- Circuit board that is also the chassis of a 105 g two-wheeled racing robot; 2 a year.
- Datum midway between the wheels; x rearward, y right, mm.
- Wheels: inner faces at y = ±72.
- Motor mounts: M2 screws (±9, ±66.5); 1.5 mm dowels (0, ±49), (0, ±66.5).
- Fan: 29.5 mm duct, 31 mm flange, at (−15.5, 0). It draws from below and presses down with 1 N.
- Boom: M2 screws (−38, ±15.3); 0.4 N upward, 125 mm further forward.
- Battery: 17 x 35, centred at (9.3, 0).
- Battery header: 0.6 mm square pins (−4.8, −21.55), (−4.8, −19.05); 1.2 mm peg (−6.14, −20.3).
- Switch: three 0.5 x 0.6 pins, x = 14.3, y = −44.5 and 2.54 either side.
- Wire ends under 0.9 mm: (±6, ±44.2); (−35.6, 21.2), (−32.4, 21.2), (−29.2, 21.2); (−31.8, 38.6), (−31.4, 32.6), (−31.4, 26.4); (7.5, 38.8), (9.5, 32), (7.5, 26.7).

The board has to carry circuits and loads together, so it is ordinary FR4, etched, drilled and routed, 1.6 mm thick. It is 140 mm wide, which leaves 2 mm to each wheel. It runs from x = −42, just ahead of the boom screws, to x = 18, just behind the battery.

The fan's opening is 29.8 mm: the duct drops in and its 31 mm flange rests on the rim. That leaves 30 mm of board at the centre line, and 1 N there bends it by under 0.25 mm between the motor mounts.

The front corners have a 40 mm radius, which saves about 2 g and still leaves a straight edge under the boom. The rear corners are cut by 7 mm.

Screw holes are 2.2 mm. The dowel holes are only 1.55 mm, because they aim the wheels. Header pins get 1.2 mm, the peg 1.3 mm, and wires and switch pins 1 mm.

CAD program (CadQuery, mm):

```python
"""Main board."""

import cadquery as cq

M2_CLEAR = 2.2
BRACKET_SCREW_Y = 66.5
BRACKET_SCREW_X = 9
DOWEL_Y = (49, BRACKET_SCREW_Y)
DOWEL_SLIP = 1.55
BOARD_L, BOARD_W, BOARD_T, BOARD_REAR, BOARD_FRONT_R, BOARD_CUT = 60, 140, 1.6, 18, 40, 7
BOOM_REAR_X = -38
BOOM_Y = 15.3
FAN_X = -15.5
FAN_HOLE_D = 29.8
HEADER_AT = (-4.8, -20.3)
HEADER_PITCH = 2.5
PIN_HOLE = 1.2
PEG_X = -1.34
PEG_HOLE = 1.3
PIN_PITCH = 2.54  # switch
SWITCH_AT = (18.6, -44.5)
SWITCH_PIN_X = 14.3
SWITCH_HOLE, WIRE_HOLE = 1, 1
MOTOR_PAD = (6, 44.2)
PHASE_PADS = ((-31.8, 38.6), (-31.4, 32.6), (-31.4, 26.4))
FAN_PADS = ((-35.6, 21.2), (-32.4, 21.2), (-29.2, 21.2))
ESC_PADS = ((7.5, 38.8), (9.5, 32), (7.5, 26.7))  # ground, supply, throttle
BRACKET_HOLES = [(i * BRACKET_SCREW_X, j * BRACKET_SCREW_Y) for j in (-1, 1) for i in (-1, 1)]
REAR_HOLES = [(BOOM_REAR_X, j * BOOM_Y) for j in (-1, 1)]
DOWEL_HOLES = [(0, j * y) for j in (-1, 1) for y in DOWEL_Y]
MOTOR_PADS = [(i * MOTOR_PAD[0], j * MOTOR_PAD[1]) for j in (-1, 1) for i in (-1, 1)]
HEADER_PINS = [(HEADER_AT[0], HEADER_AT[1] + j * HEADER_PITCH / 2) for j in (-1, 1)]  # plus, minus
SWITCH_PINS = [(SWITCH_PIN_X, SWITCH_AT[1] + j * PIN_PITCH) for j in (-1, 0, 1)]

board = (
    cq.Workplane("XY")
    .center(BOARD_REAR - BOARD_L / 2, 0)
    .rect(BOARD_L, BOARD_W)
    .extrude(BOARD_T)
    .edges("|Z and >X")
    .chamfer(BOARD_CUT)
    .edges("|Z and <X")
    .fillet(BOARD_FRONT_R)
)

board = (
    board.faces(">Z")
    .workplane(origin=(0, 0, 0))
    .pushPoints([(FAN_X, 0)])
    .hole(FAN_HOLE_D)  # the fan's air opening
    .pushPoints([*BRACKET_HOLES, *REAR_HOLES])
    .hole(M2_CLEAR)
    .pushPoints(DOWEL_HOLES)
    .hole(DOWEL_SLIP)
    .pushPoints(HEADER_PINS)
    .hole(PIN_HOLE)
    .pushPoints([(HEADER_AT[0] + PEG_X, HEADER_AT[1])])
    .hole(PEG_HOLE)
    .pushPoints(SWITCH_PINS)
    .hole(SWITCH_HOLE)
    .pushPoints([*MOTOR_PADS, *PHASE_PADS, *FAN_PADS, *ESC_PADS])
    .hole(WIRE_HOLE)
)

result = board
```
